- A robot's folded forearm rests on the painted metal roof of its turret. Four pads keep paint off paint and damp the rattle on the road.
- The roof is a flat area of 76 mm across by 69 mm along, sloping by 10 degrees.
- Pad centres: 33 mm apart across the roof and 29 mm apart along it, symmetrical about its middle.
- Load: about 200 N on the four together, three times that on a bump.
- The forearm's underside is flat, 52 mm wide and flush with one side of the roof. It slides a little as it settles.
- The forearm's wrist cover begins 1 mm in front of the roof, and its lower corner stands 6 mm below the underside. From its front edge the turret falls away at 41 degrees to the roof.
- Outdoors all year: sun, rain, frost, hosing.
- Quantity: 120 a year.

Sun and frost point to EPDM rubber, and a flat pad can be cut from sheet. A laser does that without a die, which suits 120 a year.

Each pad is a parallelogram, 26 mm wide with 24 mm sides that are offset by 12 mm, and its corners are rounded to 3 mm. Its area is 26 × 24 = 624 mm². The forearm covers two pads whole and about 10 mm of the width of the other two, 1728 mm² in all. Even on a bump, 600 N presses on that with only 0.35 MPa, which 2 mm of thickness would bear.

But 2 mm is too thin to clear the wrist cover. Its corner would lie 6 − 2 = 4 mm below the roof's level, where the turret has fallen away by only 1 mm, so it would strike the painted edge by almost 3 mm. So the pads are 6 mm thick, which puts the corner level with the roof. The upper arm swings up a little for that and carries the forearm 0.7 mm forward, so the corner stands about 2 mm in front of the roof, and clears the slope below it by 2 × tan 41° = 1.7 mm. On a bump, sheet of the usual 60 Shore A, with a modulus of about 4 MPa, gives by 6 × 0.35 / 4 = 0.5 mm, which leaves over 1 mm.

The four are laid as two chevrons. The same piece turned over makes the opposite arm of a chevron, so one shape does for all. At the given centres, 5 mm stays free between pads along the roof and 7 mm across it, and all four lie inside its edges. They are glued on.

The model, in FreeCAD:

```python
"""Rest pad. The stowed forearm lies on four of these, laid as two chevrons."""

import FreeCAD as App
import Part
from FreeCAD import Vector

PAD_T = 6  # keeps the wrist cover's lower corner level with the roof, clear of the slope in front

points = [(-13, -18), (13, -6), (13, 18), (-13, 6)]
outline = Part.makePolygon([Vector(x, y, 0) for x, y in points + points[:1]])
pad = Part.Face(outline).extrude(Vector(0, 0, PAD_T))

upright = [e for e in pad.Edges if e.BoundBox.ZLength > PAD_T / 2]
result = pad.makeFillet(3, upright)
Part.show(result)
```
